- Closes the side of a robot's shoulder against coolant mist. Two per arm, 600 a year.
- Datum: the joint's axis on the cheek's machined face. The cheek is a 73 mm radius oval with its second centre 43 mm below the axis. Its opening is the same oval at radius 66, less a boss of 4 mm radius round each thread.
- Four M3 threads, as distance down and across: (–67.5, 0), (110.5, 0), (27, ±67).
- Behind it, M8 screw heads on Ø40 stand 5 mm out of the cheek, and a breather at radius 35 stands 3 mm out.
- It sits on a seal 1 mm thick when clamped, and has to be earthed through its screws.
- A coloured trim ring 13 mm wide is glued to its outside.
- Users fix a hose clip to it with two M3 screws 24 mm apart. Until then, M3 set screws 4 mm long, in sealing thread locker, plug the two threads.

Screw heads stand out of the cheek, so a flat plate won't do. The cover is a 4 mm flange with a panel raised 9 mm and hollowed from behind to a 2.5 mm skin. That leaves 6.5 mm over the M8 heads, and the hollow's 44.5 mm radius also takes in the breather.

It is milled from 6061 plate in two set-ups, which needs no mould, then tumbled, and painted with its holes plugged, so that paint neither tightens them nor insulates the spacers. The panel's radius is 47 mm, so the flange keeps a flat land about 25 mm wide for the trim ring and the screws.

Each screw hole is reamed to 4.5 mm for a pressed-in steel spacer. The spacer touches bare metal on the cheek, which earths the cover and fixes the seal's squeeze. A counterbore 2 mm deep sinks the screw head.

A pad 1.5 mm high gives the two hose-clip threads 4 mm of metal instead of 2.5.

The part in CadQuery (millimetres):

```python
"""Shoulder cover. x runs down from the joint's axis, y across and z outward.
z = 0 is the cover's underside, 1 mm outside the cheek's face when the seal is clamped."""

import cadquery as cq

SPACER_D = 4.5
CHEEK_R = 73
CHEEK_DROP = 43
COVER_T, COVER_SKIN, COVER_EDGE, COVER_SINK = 4, 2.5, 1, 2
PAD_W, PAD_RISE = 10, 1.5
PANEL_R, RISE = 47, 9
SCREWS = [(-67.5, 0), (CHEEK_DROP + 67.5, 0), (27, 67), (27, -67)]
PAD_AT, PAD_LENGTH = 49, 34
SIDES = (1, -1)


def oval(r, length, z=0):
    """Half circles about u = 0 and u = length, joined."""
    return cq.Workplane("XY", origin=(length / 2, 0, z)).slot2D(length + 2 * r, 2 * r)


def make_cover():
    """A flange with a raised, hollow panel; the pad has two plugged threads for a user's hose clip."""
    top = COVER_T + RISE
    plugs = [(PAD_AT, s * (PAD_LENGTH - PAD_W) / 2) for s in SIDES]

    flange = oval(CHEEK_R, CHEEK_DROP).extrude(COVER_T).faces(">Z").edges().chamfer(COVER_EDGE)
    panel = oval(PANEL_R, CHEEK_DROP, COVER_T).extrude(RISE)
    pad = (
        cq.Workplane("XY", origin=(PAD_AT, 0, top))
        .slot2D(PAD_LENGTH, PAD_W, 90)
        .extrude(PAD_RISE)
    )
    hollow = oval(PANEL_R - COVER_SKIN, CHEEK_DROP).extrude(top - COVER_SKIN)

    return (
        flange.union(panel)
        .union(pad)
        .cut(hollow)
        .copyWorkplane(cq.Workplane("XY", origin=(0, 0, COVER_T)))
        .pushPoints(SCREWS)
        .cboreHole(SPACER_D, 6.5, COVER_SINK, depth=COVER_T)
        .copyWorkplane(cq.Workplane("XY", origin=(0, 0, top + PAD_RISE)))
        .pushPoints(plugs)
        .hole(3, depth=COVER_SKIN + PAD_RISE)
    )


result = make_cover()
```
